Between a finger stump and the rigid cup of a mechanical finger goes this soft part. It must hold the finger on without a strap.

All lengths run from the inside of the cup's closed end toward its mouth.

- Cup inside: 17.1 mm across at the end, 18.2 mm at 9 mm, 17.1 mm at the mouth, 17.8 mm deep. The mouth is curved, with shorter sides.
- Two countersunk screw heads lie flush in the cup's end and must not touch skin.
- Stump: 17 mm across at its fullest, about 16 mm near the mouth, with a rounded end.
- It should resist 8 N of pull along the finger.
- It is worn all day on bare skin with sweat, needs ISO 10993 evidence, and comes out for washing.
- Made to each wearer's scan; 150 a year.

With no strap, the part has to hold by suction, so it is a closed cup without holes. Half a bar of suction over the 15 mm inside the sealing rings gives π × 7.5² × 0.05 = 8.8 N, only just above the 8 N asked; this needs a test on sweaty skin.

Silicone suits skin and washing. The inside is made 5% smaller in girth than the stump. The rigid cup keeps the wall, about 1.1 mm thick, from stretching, so it is the stump that gives way, from 17 to 16 mm. Two rings, 0.5 mm high, run round the inside 5 and 8 mm from the mouth and seal against the stump. They squeeze it to about 15 mm, so each wearer must first try the liner for short spells, and wear it all day only if the stump grows neither numb nor discoloured.

The outside is 0.08 mm larger all round than the rigid cup's inside and follows its barrel shape, so the narrower mouth helps to keep it in. Suction holds the liner only to the stump, as air can get in behind it past the screws. The pull test must therefore be made with the liner in its cup, and it must stay there at 8 N. The end is 1 mm thick and covers the screw heads; inside it is rounded by 3 mm for the stump.

Each one is different, so it is cast in cold-curing silicone round a printed model of the stump, between two printed shells. The silicone must be a grade sold for long skin contact, with ISO 10993 evidence; not every cold-curing one is.

The model, in CadQuery:

```python
"""Middle liner. The origin lies on the finger's joint: the inside of the cup's closed end is at X = -8.2, and the mouth lies toward -X.

The cup is called thimble here; it is screwed to the joint base, whose back is at X = -6."""

import cadquery as cq

COVER_STRETCH = 0.08
BASE_BACK = -6
length, belly, mouth = 20, 10.3, 9.6  # length; radius at the belly, and at the mouth, which closes in behind the stump's end
THIMBLE_WALL = 1.2
THIMBLE_END = 2.2
THIMBLE_NOSE = 9.1
THIMBLE_WEB = 20
THIMBLE_LINER, LINER_RIBS, LINER_RIB_H = 1, (5, 8), 0.5  # its wall; two sealing ribs, so far inside the mouth


def thimble_form(wall, end, ribs=()):
    """A barrel behind the joint base, less a wall all round and an end."""
    nose = (2, THIMBLE_NOSE - wall)
    middle = (-0.55 * length, belly - wall)
    back = (-length - 1, mouth - wall)
    profile = (
        cq.Sketch()
        .arc(nose, middle, back)
        .segment(back, (-length - 1, 0))
        .segment((-length - 1, 0), (2, 0))
        .segment((2, 0), nose)
        .assemble()
    )
    flank = cq.Edge.makeThreePointArc(*[cq.Vector(x, y, 0) for x, y in (nose, middle, back)])
    for inside in ribs:
        p = flank.positionAt(1 - (inside + 1) / flank.Length())
        profile = profile.push([(p.x, p.y + 1 - LINER_RIB_H)]).circle(1, mode="s").reset()
    barrel = (
        cq.Workplane("XY", origin=(BASE_BACK, 0, 0))
        .placeSketch(profile)
        .revolve(360, (0, 0, 0), (1, 0, 0))
    )
    behind = cq.Workplane("YZ", origin=(BASE_BACK - end, 0, 0)).rect(40, 40).extrude(-40)
    return barrel.intersect(behind)


def thimble_liner_form():
    """The liner's outside; its mouth is trimmed 0.3 short of the thimble's."""
    web = (
        cq.Workplane("XY", origin=(BASE_BACK + THIMBLE_WEB - length, 0, -20))
        .circle(THIMBLE_WEB - 0.3)
        .extrude(40)
    )
    return thimble_form(THIMBLE_WALL - COVER_STRETCH, THIMBLE_END).intersect(web)


def stump_form():
    """A liner's inside: the stump, less 5% of its girth, with a round end and the grooves that form the ribs."""
    return (
        thimble_form(THIMBLE_WALL + THIMBLE_LINER, THIMBLE_END + THIMBLE_LINER, LINER_RIBS)
        .faces(">X")
        .edges()
        .fillet(3)
    )


result = thimble_liner_form().cut(stump_form())
```
